This part takes 2,000 N m from a sliding hub into the cross joint of a car's propeller shaft, at up to 6,000 rpm. Measured from the joint's centre, it holds two bearing cups, 30.05 mm across and 20 mm long, with outer faces at 41 mm each side of a cross with a 39 mm ball and 75 mm over its journals; along the axis it carries a 30 mm bore ball bearing from 48 to 61 mm, shields pressed on 36 mm behind it and on 30 mm up to 65 mm, a boot cuff from 66 to 72 mm, and the hub, whose 35 teeth (module 0.8, 25 degrees, 26.8 to 29.6 mm) run full from 109 to 159 mm and slide 12 mm out and 25 mm in, to a stop. The hub's nose is at 105 mm, and its lead-in, which narrows from 31 mm at 30 degrees to the axis, is what meets the stop. It turns inside 110 mm and bends 15 degrees for fitting; 50,000 are needed yearly.

Bearing, shields and hub all go on from the tip, so diameters must fall along the shank: a 36 mm collar, a 30.014 mm ground seat, then spline tips at 29.57 mm, which pass the bearing.

The hob needs a run-out, which leaves a 25.9 mm neck at 586 MPa of shear (16T / πd³). That calls for 42CrMo4, forged flat, quenched and tempered, with the shank induction-hardened. The ears stay soft, so that metal can be staked over the cups.

The eyes are closed all round. The gap between the ears widens from 49 to 66 mm at the tips, to let the 75 mm cross tilt in. The fork turns within 98 mm.

The teeth are full up to 162 mm, which keeps about 41 mm engaged at full draw. A 30 degree cone behind the neck stops the hub after 25 mm. A rounded groove, 28 mm at its bottom, holds the boot's bead and is shallower than the neck.

The part in FreeCAD (millimetres):

```python
"""Stub yoke."""

from math import acos, copysign, cos, hypot, pi, radians, sin, tan
import FreeCAD as App
import Part
from FreeCAD import Vector

BEARING_X = 48
HUB_X = 105
DRAFT = 5
CUP_D, CUP_SPAN = 30, 82
CUP_AT = CUP_SPAN / 2
EAR_R = 22
GAP, GAP_TIP, GAP_KNEE, GAP_DRAFT = 49, 66, 3, 3  # the ears open toward their tips, so that the cross can be threaded in
RECESS_D = 32
LEDGE_AT, STAKE_D, STAKE_T = CUP_AT + 1.25, 28.6, 0.75
STUB_D, STUB_FACE, STUB_CHEEK, STUB_BACK, STUB_BACK_D, STUB_W = 98, 46, 16, 42, 52, 50
STUB_THROAT, STUB_THROAT_R, STUB_NECK_D = 21, 12, 39
BEARING_BORE = 30
BEARING_W = 13
SEAT_GRIP, SEAT_FILLET, COLLAR_D = 0.014, 0.8, 36
SHIELD_L = 4.5
SEAT_END = BEARING_X + BEARING_W + SHIELD_L
MODULE, TEETH, PRESSURE_ANGLE, BACKLASH, TIP_PLAY = 0.8, 35, 25, 0.06, 0.03
NECK_D = 25.9
SPLINE_X = 93
STUB_L = 165
PLUNGE = 25
LEAD_D, LEAD_ANGLE, NECK_FILLET = 31, 30, 3  # the hub's lead-in is also its stop, on a cone of the stub
HUB_MAJOR_D, SPLINE_ROOT_D = MODULE * (TEETH + 2), MODULE * (TEETH - 2.5)
SPLINE_D = HUB_MAJOR_D - TIP_PLAY
BOOT_X, BOOT_SEAT_D, BOOT_SEAT_W, BOOT_SEAT_R = 66, 28, 4, 1.5
CUFF_L = 6
BOOT_SEAT_X = BOOT_X + (CUFF_L - BOOT_SEAT_W) / 2

ORIGIN = Vector(0, 0, 0)
Y_AXIS = Vector(0, 1, 0)
Z_AXIS = Vector(0, 0, 1)


def outline(corners, y=0):
    """A closed wire through (x, z) corners; a third number is the radius of that corner."""
    points = [Vector(c[0], y, c[1]) for c in corners]
    bends = []
    for i, (_, _, *radius) in enumerate(corners):
        point = points[i]
        if not radius:
            bends.append([point])
            continue
        r = radius[0]
        back = (points[i - 1] - point).normalize()
        ahead = (points[(i + 1) % len(points)] - point).normalize()
        half = back.getAngle(ahead) / 2
        inward = (back + ahead).normalize()
        bends.append([point + back * (r / tan(half)), point + inward * (r / sin(half) - r), point + ahead * (r / tan(half))])
    edges = []
    for i, bend in enumerate(bends):
        edges.append(Part.LineSegment(bends[i - 1][-1], bend[0]).toShape())
        if len(bend) == 3:
            edges.append(Part.Arc(*bend).toShape())
    return Part.Wire(edges)


def widened(corners, distance):
    """The corners of a counterclockwise outline after all its sides have moved out by a distance."""
    points = [Vector(c[0], c[1], 0) for c in corners]
    result = []
    for i, (x, y, *radius) in enumerate(corners):
        before = (points[i] - points[i - 1]).normalize()
        after = (points[(i + 1) % len(points)] - points[i]).normalize()
        turn = before.cross(after).z
        shift = (before - after) * (distance / turn)
        result.append((x + shift.x, y + shift.y, *[r + copysign(distance, turn) for r in radius]))
    return result


def turned(corners):
    """The solid that (r, z) corners give when they are revolved about z."""
    return Part.Face(outline(corners)).revolve(ORIGIN, Z_AXIS, 360)


def both_sides(corners):
    """The corners of a right half, followed by their mirror images."""
    return corners + [(-x, *rest) for x, *rest in reversed(corners)]


def throat(depth, radius, y):
    """The outline at y of the room between two ears; the ears point to -z."""
    flare = (GAP_TIP - GAP) / 2 / (EAR_R - GAP_KNEE)
    root = GAP / 2 - (depth + GAP_KNEE) * tan(radians(GAP_DRAFT))
    corners = both_sides([(GAP_TIP / 2 + 10 * flare, -EAR_R - 10), (GAP / 2, -GAP_KNEE, 10), (root, depth, radius)])
    return outline(widened(corners, abs(y) * tan(radians(DRAFT))), y)


def cheek(radius, corners):
    """A fork seen along its bores: a round tip, then the (y, z) corners of one side, up to the axis."""
    side = [(radius, 0)] + corners + [(-y, z) for y, z in corners[-2::-1]] + [(-radius, 0)]
    points = [Vector(-STUB_D, y, z) for y, z in side]
    tip = Part.Arc(points[-1], Vector(-STUB_D, 0, -radius), points[0]).toShape()
    return Part.Face(Part.Wire([tip] + Part.makePolygon(points).Edges))


def through_ears(corners):
    """The solid of revolution along x whose one end has these (r, x) corners."""
    return turned(corners + [(r, -x, *rest) for r, x, *rest in reversed(corners)]).rotated(ORIGIN, Y_AXIS, 90)


def cup_seats(staked=True):
    """Both bores of a fork. Staking pushes the ledge of each recess down, into a lip over the cup."""
    lip_top, bore, recess, lip = CUP_AT + STAKE_T, CUP_D / 2, RECESS_D / 2, STAKE_D / 2
    if staked:
        step = [(bore, CUP_AT), (lip, CUP_AT), (lip, lip_top), (recess, lip_top)]
    else:
        step = [(bore, LEDGE_AT), (recess, LEDGE_AT)]
    return through_ears(step + [(recess, STUB_D / 2), (0, STUB_D / 2)])


def lead_in(r):
    """How far behind the hub's nose its lead-in has this radius."""
    return (LEAD_D / 2 - r) / tan(radians(LEAD_ANGLE))


def stub_shank(grind=0):
    """Spline, hob run-out, stop cone, boot land, bearing seat and collar, from the tip inward."""
    land, neck, seat, stop = SPLINE_D / 2, NECK_D / 2, (BEARING_BORE + SEAT_GRIP) / 2 + grind, HUB_X - PLUNGE
    spline = [(neck - 0.5, STUB_L), (land + grind, STUB_L - 3), (land + grind, SPLINE_X + 3)]
    run_out = [(neck, SPLINE_X, NECK_FILLET), (neck, stop + lead_in(neck), NECK_FILLET), (land, stop + lead_in(land))]
    return spline + run_out + [(land, SEAT_END + 0.5), (seat, SEAT_END - 0.5), (seat, BEARING_X + grind, SEAT_FILLET), (COLLAR_D / 2 + grind, BEARING_X + grind),
                               (COLLAR_D / 2 + grind, STUB_BACK, 1.2), (STUB_NECK_D / 2, STUB_BACK)]


def flank(radii, backlash):
    """Points on the involute flank of the tooth gap on +x; the gap is wider by the backlash."""
    pitch, angle = MODULE * TEETH / 2, radians(PRESSURE_ANGLE)
    half_gap = (MODULE * pi / 2 + backlash) / 2 / pitch
    rolls = [acos(pitch * cos(angle) / r) for r in radii]
    turns = [half_gap + tan(a) - a - tan(angle) + angle for a in rolls]
    return [(r * cos(t), r * sin(t)) for r, t in zip(radii, turns)]


def tooth_gap(inner, outer, backlash):
    points = flank((inner / 2, (inner + outer) / 4, outer / 2), backlash)
    left = [Vector(x, y, SPLINE_X) for x, y in points]
    right = [Vector(x, -y, SPLINE_X) for x, y in points]
    return Part.Face(Part.Wire([
        Part.Arc(*left).toShape(),
        Part.LineSegment(left[2], right[2]).toShape(),
        Part.Arc(right[2], right[1], right[0]).toShape(),
        Part.LineSegment(right[0], left[0]).toShape(),
    ]))


def is_rim(edge):
    """Whether an edge of the fork is an outer edge of its cheeks."""
    return isinstance(edge.Curve, (Part.BSplineCurve, Part.Hyperbola))


def is_throat_rim(edge):
    """Whether the throat breaks through the sides or the round tips of the ears at this edge."""
    c = edge.CenterOfMass
    on_cheek = hypot(c.y, min(c.z, 0)) > 16
    # the line at z = 0 is where the round tip meets the flat side
    return on_cheek and abs(c.x) < 36 and c.z < 25 and abs(c.z) > 0.01


def stub_fork():
    """The forged fork of the stub yoke; it is parted at y = 0."""
    fork = turned([(0, -STUB_W), (STUB_D / 2, -STUB_W), (STUB_D / 2, STUB_CHEEK, 5), (STUB_BACK_D / 2, STUB_BACK), (0, STUB_BACK)])
    # the seam of the revolved faces goes to +y, where the cheeks cut it away
    fork = fork.rotated(ORIGIN, Z_AXIS, 90)
    fork = fork.common(cheek(EAR_R, [(STUB_W / 2, STUB_BACK - 4), (0, STUB_BACK - 0.7)]).extrude(Vector(2 * STUB_D, 0, 0)))
    fork = fork.makeFillet(2.5, [edge for edge in fork.Edges if is_rim(edge)])
    for y in (-STUB_W, STUB_W):
        sections = [throat(STUB_THROAT, STUB_THROAT_R, 0), throat(STUB_THROAT, STUB_THROAT_R, y)]
        fork = fork.cut(Part.makeLoft(sections, True, True))
    return fork.makeFillet(2, [edge for edge in fork.Edges if is_throat_rim(edge)])


STUB_FOOT = [(STUB_BACK_D / 2, STUB_BACK - 6), (0, STUB_BACK - 6)]
staked = True

yoke = stub_fork().fuse(turned(stub_shank() + STUB_FOOT + [(0, STUB_L)]))
yoke = yoke.common(Part.makeBox(2 * STUB_FACE, STUB_W, 3 * STUB_L, Vector(-STUB_FACE, -STUB_W / 2, -1.5 * STUB_L)))

boot_seat = turned([
    (BOOT_SEAT_D / 2, BOOT_SEAT_X, BOOT_SEAT_R),
    (BOOT_SEAT_D / 2 + BOOT_SEAT_W, BOOT_SEAT_X, BOOT_SEAT_R),
    (BOOT_SEAT_D / 2 + BOOT_SEAT_W, BOOT_SEAT_X + BOOT_SEAT_W, BOOT_SEAT_R),
    (BOOT_SEAT_D / 2, BOOT_SEAT_X + BOOT_SEAT_W, BOOT_SEAT_R),
])
yoke = yoke.cut(boot_seat)

gap = tooth_gap(SPLINE_ROOT_D, BEARING_BORE, BACKLASH).extrude(Vector(0, 0, STUB_L - SPLINE_X))
gaps = Part.makeCompound([gap.rotated(ORIGIN, Z_AXIS, i * 360 / TEETH) for i in range(TEETH)])
yoke = yoke.cut(gaps)

result = yoke.cut(cup_seats(staked))
Part.show(result)
```
